Two of these carry the lid of a bench hot plate, so we need 1,000 a year. Each bolts to the tray's upright rear wall and holds two short hinge pins on one axis.

Use that axis as datum. The wall's face is 13 mm in front of it. The wall's top is 14.5 mm below the axis and its foot 57.5 mm below. Two M5 threads in the wall are 64 mm apart, 36.5 mm below the axis. The pins are 5 mm thick; their heads bear on outside faces 100 mm apart.

The lid's two arms, with outer faces 90 mm apart, run forward from the pins over the tray. With the lid shut their undersides are 7.5 mm below the axis. At 100° their heels must be stopped, touching 10.5 mm in front of the axis and 16.5 mm below it.

Worst case, a push on the open lid puts 500 N rearward on each pin and 460 N forward on the stop at each arm. Hot, with solvent vapour.

Both the pins and the stop can belong to one channel: a web on the wall and two ears. I make it from 2.5 mm 304 sheet, laser-cut and bent twice, since stainless stands the heat and solvent without a coating.

The web's rear face then lies 10.5 mm in front of the axis, exactly where the heels arrive. They land just inside the ears, where the web is stiffest. The tray wall doesn't back it there: about the bracket's foot, each pin's pull of 500 x 53.5 = 26,750 N mm outweighs the heel's push of 460 x 37 = 17,020 N mm, so the top tips rearward and the screws hold it.

Above 9.5 mm below the axis the web is cut away, so the closed lid's arms pass over it with 2 mm to spare. Only the ears continue up, 15.5 mm deep, with rounded tops. Just above the web the 500 N load gives 500 x 9.5 / (2.5 x 15.5² / 6) = 47 MPa.

The foot reaches 17 mm below the screws, which gives them a lever against the lid's pull. Pin holes are 5.2 mm, for free turning.

The part in build123d (millimetres):

```python
"""Hinge bracket."""

from build123d import *

THIN = 1.0
CLEAR = {3: 3.4, 4: 4.5, 5: 5.5}  # ISO 273 clearance holes


def pair(pitch):
    return [(-pitch / 2, 0), (pitch / 2, 0)]


def places(frame, points, z=0):
    return [frame * Pos(x, y, z) for x, y in points]


BASE_H = 114
FOOT_H = 20
POST_H = 18
COLLAR_H = 6
SEAT_T = 5
PAN_T = 2
WELL_H = 25
FLOOR_BOARD = 15
TRAY_SCREW_Z = 21
HINGE_SCREWS = pair(64)
HINGE_T = 2.5
HINGE_W = 100
PIN_BACK = 13
PIN_UP = 9.5
EAR_R = 7.5
PIN_HOLE = 5.2
TOP_Z = FOOT_H + BASE_H
PAN_Z = TOP_Z + 2 * (POST_H + THIN) + COLLAR_H
TRAY_H = PAN_T + FLOOR_BOARD + WELL_H + THIN
LID_Z = PAN_Z + TRAY_H + SEAT_T
BRACKET_SCREW_Z = PAN_Z + TRAY_SCREW_Z - LID_Z - PIN_UP
FACE_FRONT = Rot(90, 0, 0)


def bent(t, *outside, radius=None):
    """Section of a bent sheet, from the corners of its outer face taken anticlockwise."""
    with BuildSketch() as section:
        with BuildLine():
            FilletPolyline(*outside, radius=radius or 2 * t)
            offset(amount=t, side=Side.LEFT)
        make_face()
    return section.sketch


def channel(t, width, height):
    return bent(t, (-width / 2, height), (-width / 2, 0), (width / 2, 0), (width / 2, height))


foot, top, root = BRACKET_SCREW_Z - 17, -EAR_R - 2, 2 * HINGE_T - PIN_BACK
with BuildPart() as bracket:
    with BuildSketch(Pos(0, -PIN_BACK, foot)):
        add(channel(HINGE_T, HINGE_W, PIN_BACK + EAR_R))
    extrude(amount=EAR_R - foot)
    with BuildSketch(Plane.YZ) as ear:
        Polygon((-PIN_BACK, foot), (EAR_R, foot), (EAR_R, EAR_R), (root, EAR_R), (root, top), (-PIN_BACK, top), align=None)
        fillet(ear.vertices().group_by(Axis.X)[-1] + [ear.vertices().sort_by_distance((root, EAR_R, 0))[0]], EAR_R)
        Circle(PIN_HOLE / 2, mode=Mode.SUBTRACT)
    extrude(amount=HINGE_W, both=True, mode=Mode.INTERSECT)
    with Locations(places(Pos(0, -PIN_BACK, BRACKET_SCREW_Z) * FACE_FRONT, HINGE_SCREWS)):
        Hole(CLEAR[5] / 2, HINGE_T)

result = bracket.part
```
